Design the lid for a drone's four-cell battery, which slides lengthwise into a tunnel. Datum: the case's rim plane, at the middle of its front edge; y runs aft, z up. The case's outline is 54 mm wide to y = 152, then 38.8 mm wide to y = 184. Its cavity starts 1.3 mm inside that outline. At the front the connector reaches 13 mm to each side, back to y = 1.9, and up to 0.1 mm below the rim. Behind it, to y = 5.9, stands the protection board, 34 mm wide, which ends 1.7 mm below the rim. The cells are 50 mm wide and end 2.8 mm below the rim; that space is for swelling. The tunnel's roof is at z = 1.7. Four foam pads, 6 × 12 mm, slide over the lid as the pack goes in and press with 9 N each, at x = ±23.5, y = 38 and 144. Free, they hang down to z = 0.7. Nobody opens the pack in service. It must resist fire. 3,000 a year.

Fire decides the material: flame-rated polycarbonate, which bonds well with acrylic adhesive. As the pack is never opened, I bond the lid all round and leave out screws.

The plate is 1.3 mm thick, which leaves 0.4 mm under the tunnel's roof. Its upper edge has a 0.7 mm bevel all round, so the foam pads ride up onto it when the pack slides in and don't catch on a square edge.

A tongue, 1.1 mm wide and 1.2 mm deep, runs inside the case's wall with 0.1 mm of play. It locates the lid and gives the adhesive a second face. Over the cells it stays 1.6 mm clear, and over the protection board 0.5 mm; the rest of the underside is flat and leaves the full 2.8 mm. The tongue is cut away for 14.6 mm to each side at the front, where the connector stands. Everything opens up or down, so the mould has two plates.

The model, in CadQuery:

```python
"""Battery lid. Bonded all round with acrylic adhesive, on its rim and its tongue.
The brief's datum, the middle of the rim's front edge, lies at (0, -52, 11.3) here."""

import cadquery as cq

PACK_X, PACK_Y, PACK_Z, PACK_WALL = 27, (-52, 132), (-21.2, 12.6), 1.3
PLUG_X = 11.6
GRIP_Y = 100
GRIP_X = 19.4


def pack_block(start, end, inset=0.0):
    """The pack's rounded outline, moved inward by inset and extruded from start up to end."""
    x, grip_x = PACK_X - inset, GRIP_X - inset
    front, grip_y, back = PACK_Y[0] + inset, GRIP_Y - inset, PACK_Y[1] - inset
    return (
        cq.Workplane("XY", origin=(0, 0, start))
        .polyline([
            (x, front), (x, grip_y), (grip_x, grip_y), (grip_x, back),
            (-grip_x, back), (-grip_x, grip_y), (-x, grip_y), (-x, front),
        ])
        .close()
        .extrude(end - start)
        .edges("|Z")
        .filter(lambda e: abs(e.Center().x) < x - 1 and grip_y - 1 < e.Center().y < back - 1)
        .fillet(1 + inset)
        .edges("|Z and >Y")
        .fillet(3 - inset)
        .edges("|Z and (<X or >X)")
        .fillet(max(2.6 - inset, 0.15))
    )


rim = PACK_Z[1] - PACK_WALL

# the bevel rides in under the pads
plate = pack_block(rim, PACK_Z[1]).faces(">Z").edges().chamfer(0.7)

# the tongue locates it
tongue = (
    pack_block(rim - 1.2, rim, PACK_WALL + 0.1)
    .cut(pack_block(rim - 2, rim, PACK_WALL + 1.2))
    .cut(
        cq.Workplane("XY", origin=(0, -52, 0))
        .rect(2 * (PLUG_X + 3), 16)
        .extrude(rim)
    )
)

result = plate.union(tongue)
```
